Torque passes through this ring from a drill's spindle to a pipe box that must float 60 mm along the axis. Both have the same external spline, module 3 with 97 teeth at 25°, each 48 mm long. Outside, a wrench sleeve with an internal spline of module 6 and 74 teeth slides along the ring; lowered, it keeps 60 mm of engagement. A cap above and a ring below are drawn together through the body by 22 M30 screws on a 350 mm circle, tightened to 440 kN each, and two 10 mm dowels on a 396 mm circle locate the lower ring. The box hangs on that ring, with a pull of up to 4,310 kN. Working torque is 172 kN m, and 197 kN m through the sleeve at breakout. Grease from the sleeve must reach the inner spline. Build 12 a year.

Two splined heads and the float between them add up to 48 + 60 + 48 = 156 mm, the ring's height. As both heads have the same spline, one setting on a gear shaper cuts the bore right through; a broach 298 mm across would not pay at 12 a year. The blank is sawn from a rolled ring of 42CrMo4, the outer teeth are hobbed, and the part is hardened.

With all 97 teeth sharing, 172 kN m gives 1,182 kN at the pitch circle and 47 MPa on flanks 48 × 5.4 mm. At breakout the sleeve's 197 kN m also comes in by the spindle's head, with 1,354 kN and 54 MPa on the same flanks. The outer teeth see 19 MPa at breakout over their 60 mm.

The 33 mm screw holes leave about 10 mm of metal to the inner spline and 23 mm to the outer roots. The screws' 9,680 kN squeeze the body to at most 172 MPa.

The dowel holes are ground after hardening, which would otherwise shift them. A radial 8.5 mm way near the top carries the grease inward.

The part in CadQuery (millimetres):

```python
"""Chuck body. Its inner spline joins the spindle to the box, and its outer one drives the head wrench's sleeve."""

import math
import cadquery as cq

CLEAR = {3: 3.4, 5: 5.5, 6: 6.6, 8: 9, 10: 11, 12: 13.5, 16: 17.5, 20: 22, 24: 26, 30: 33}
POINT = 0.3


def ring_of(pcd, count, first=0.0):
    """Places on a bolt circle."""
    return [(pcd / 2 * math.cos(a), pcd / 2 * math.sin(a)) for a in (math.radians(first + 360 * k / count) for k in range(count))]


def polar(centre, radius, degrees):
    return (centre[0] + radius * math.cos(math.radians(degrees)), centre[1] + radius * math.sin(math.radians(degrees)))


GEAR_ANGLE = 25
CHUCK_SPLINE = (3, 97)
COLLAR_SPLINE = (6, 74)
CHUCK_D = 500
CHUCK_Z = 1160
CHUCK_TOP = 1316
GREASE_TURN = -14.5 * 360 / COLLAR_SPLINE[1]  # the way through the chuck's body, in a gap of both its splines
CHUCK_SCREWS = ring_of(350, 22, GREASE_TURN + 180 / 22)  # tightened to 440 kN each; 510 at full pull, against 544 of proof load
CHUCK_DOWEL = (10, 40)
CHUCK_DOWELS = ring_of(396, 2, GREASE_TURN)
GREASE_Z = 1305


def counterbored(d, depth):
    """A seat in a bore, upwards from z = 0; its shoulder has the boring head's lead."""
    return (
        cq.Workplane("XZ")
        .polyline([(0, 0), (d / 2, 0), (d / 2, depth), (0, depth + POINT * d)])
        .close()
        .revolve(360, (0, 0), (0, 1))
    )


def flank(module, teeth, thinner, radii):
    """Involute flank: (radius, half the tooth's angle in degrees) at each radius."""
    pitch, alpha = module * teeth / 2, math.radians(GEAR_ANGLE)
    base, involute = pitch * math.cos(alpha), lambda a: math.tan(a) - a
    return [(r, math.degrees((math.pi * module / 2 - thinner) / (2 * pitch) + involute(alpha) - involute(math.acos(min(base / r, 1))))) for r in radii]


def toothed(module, teeth, thinner=0.1):
    """Outline of hobbed teeth, the first on +x."""
    pitch, step = module * teeth / 2, 360 / teeth
    side = flank(module, teeth, thinner, [pitch + module * f for f in (-1.25, -1.1, -0.85, -0.5, 0, 0.5, 1)])
    (root, low), (tip, high) = side[0], side[-1]
    outline = cq.Workplane("XY").moveTo(*polar((0, 0), root, -low))
    for k in range(teeth):
        at = lambda r, a: polar((0, 0), r, k * step + a)
        outline = (
            outline
            .spline([at(r, -a) for r, a in side[1:]], includeCurrent=True)
            .threePointArc(at(tip, 0), at(tip, high))
            .spline([at(r, a) for r, a in side[-2::-1]], includeCurrent=True)
            .threePointArc(at(root, step / 2), at(root, step - low))
        )
    return outline.close()


def spline_bore(module, teeth):
    """Corners of the shaped hole that slides over a hobbed spline."""
    pitch = module * teeth / 2
    side = flank(module, teeth, -0.2, [pitch + module * f for f in (-0.8, 0.15, 1.1)])
    return [polar((0, 0), r, 360 * k / teeth + a) for k in range(teeth) for r, a in [(r, -a) for r, a in side] + side[::-1]]


h = CHUCK_TOP - CHUCK_Z
part = toothed(*COLLAR_SPLINE).extrude(h)
part = part.cut(cq.Workplane("XY").polyline(spline_bore(*CHUCK_SPLINE)).close().extrude(h))
part = part.cut(cq.Workplane("XY").pushPoints(CHUCK_SCREWS).circle(CLEAR[30] / 2).extrude(h))
for x, y in CHUCK_DOWELS:
    part = part.cut(counterbored(CHUCK_DOWEL[0], CHUCK_DOWEL[1] / 2 + 1).translate((x, y, 0)))

grease_way = cq.Plane(origin=(0, 0, GREASE_Z - CHUCK_Z), xDir=(0, 0, 1), normal=(*polar((0, 0), 1, GREASE_TURN), 0))
part = part.cut(cq.Workplane(grease_way).circle(8.5 / 2).extrude(CHUCK_D / 2))

result = part
```
